Bare copper bars at 200 V stand in the connection ring at the end of a servo motor's winding and need a cover that keeps them from the housing. From the ring's underside, the ring spans radii 56 to 75 and is 4.5 mm high; the bars' tags rise to 8.3 mm between radii 58 and 71. On top (90°) the ring carries an open plug socket, 19.9 mm wide over its walls, from 69.8 mm outward and 9 mm high, which lacks a roof. The metal housing leaves radii 54.5 to 78 and a height of 12 mm. The cover does not touch the winding, which runs at about 150 °C. The epoxy that pots the winding also bonds the cover to the ring, so it needs no clips or screws. We build 6,000 motors a year.

Moulding gives the ring-shaped channel in one shot. I use flame-retardant PBT with 30% glass. It is good for about 130 °C, which is enough only because the lid stays off the winding; its real temperature has to be measured in the first heat run.

Walls are 1.3 mm throughout. The inner wall stands on the ring's top, which sets the height. The outer wall goes down outside the ring to 2 mm, overlapping it by 2.5 mm with about 0.2 mm of play, so it centres the lid and lengthens the path from copper to housing. The roof's underside is at 9 mm, 0.7 mm over the tags and level with the socket's walls, so it closes the socket as well. The top comes to 10.3 mm.

A notch in the outer wall lets the socket through. Its sides lean 4°, because the two halves of the mould shut on each other there.

CAD program (FreeCAD, mm):

```python
"""Ring lid. Its inner wall stands on the ring, its outer one goes round it, and its roof closes the socket."""

import math
import FreeCAD as App
import Part
from FreeCAD import Vector

DRAFT = 1
SHUT_OFF = 4  # draft where the halves of a die shut on each other
RING_IN = 56
RING_OUT = 75
RING_FLOOR = 1.5
RING_H = 4.5
BLADE_FROM = 69.8
BLADE_TO = 76.5
PLUG_W = 17
PLUG_T = 7.2
PLUG_PLAY = 0.3
LID_T, LID_PLAY, LID_SKIRT_FROM = 1.3, 0.1, 2
LID_FROM = RING_FLOOR + PLUG_T + PLUG_PLAY


def lean(depth, angle):
    return depth * math.tan(math.radians(angle))


def section(points):
    """Half section (r, z) to revolve."""
    corners = [Vector(r, 0, z) for r, z in points]
    return Part.Face(Part.makePolygon(corners + corners[:1]))


SOCKET_HALF = (PLUG_W + PLUG_PLAY) / 2


def socket_plan(half, start, end, z):
    return Part.makePolygon([Vector(-half, start, z), Vector(half, start, z), Vector(half, end, z),
                             Vector(-half, end, z), Vector(-half, start, z)])


def lid_notch():
    """The lid's way round the socket."""
    half, end = SOCKET_HALF + LID_T + LID_PLAY, BLADE_TO + 1
    grow = lean(LID_FROM, SHUT_OFF)
    return Part.makeLoft([socket_plan(half + grow, BLADE_FROM - grow, end + grow, 0),
                          socket_plan(half, BLADE_FROM, end, LID_FROM)], True, True)


top, skirt = LID_FROM + LID_T, RING_OUT + LID_PLAY
lid = section([
    (RING_IN, RING_H),
    (RING_IN + LID_T, RING_H),
    (RING_IN + LID_T + lean(LID_FROM - RING_H, DRAFT), LID_FROM),
    (skirt - lean(LID_FROM - LID_SKIRT_FROM, DRAFT), LID_FROM),
    (skirt, LID_SKIRT_FROM),
    (skirt + LID_T, LID_SKIRT_FROM),
    (skirt + LID_T - lean(top - LID_SKIRT_FROM, DRAFT), top),
    (RING_IN + lean(top - RING_H, DRAFT), top),
]).revolve(Vector(0, 0, 0), Vector(0, 0, 1), 360)

# the two corners under the roof
roof_corners = [e for e in lid.Edges
                if isinstance(e.Curve, Part.Circle) and abs(e.CenterOfMass.z - LID_FROM) < 1e-4]
lid = lid.makeFillet(0.5, roof_corners)
lid = lid.cut(lid_notch()).removeSplitter()

result = lid
Part.show(result)
```
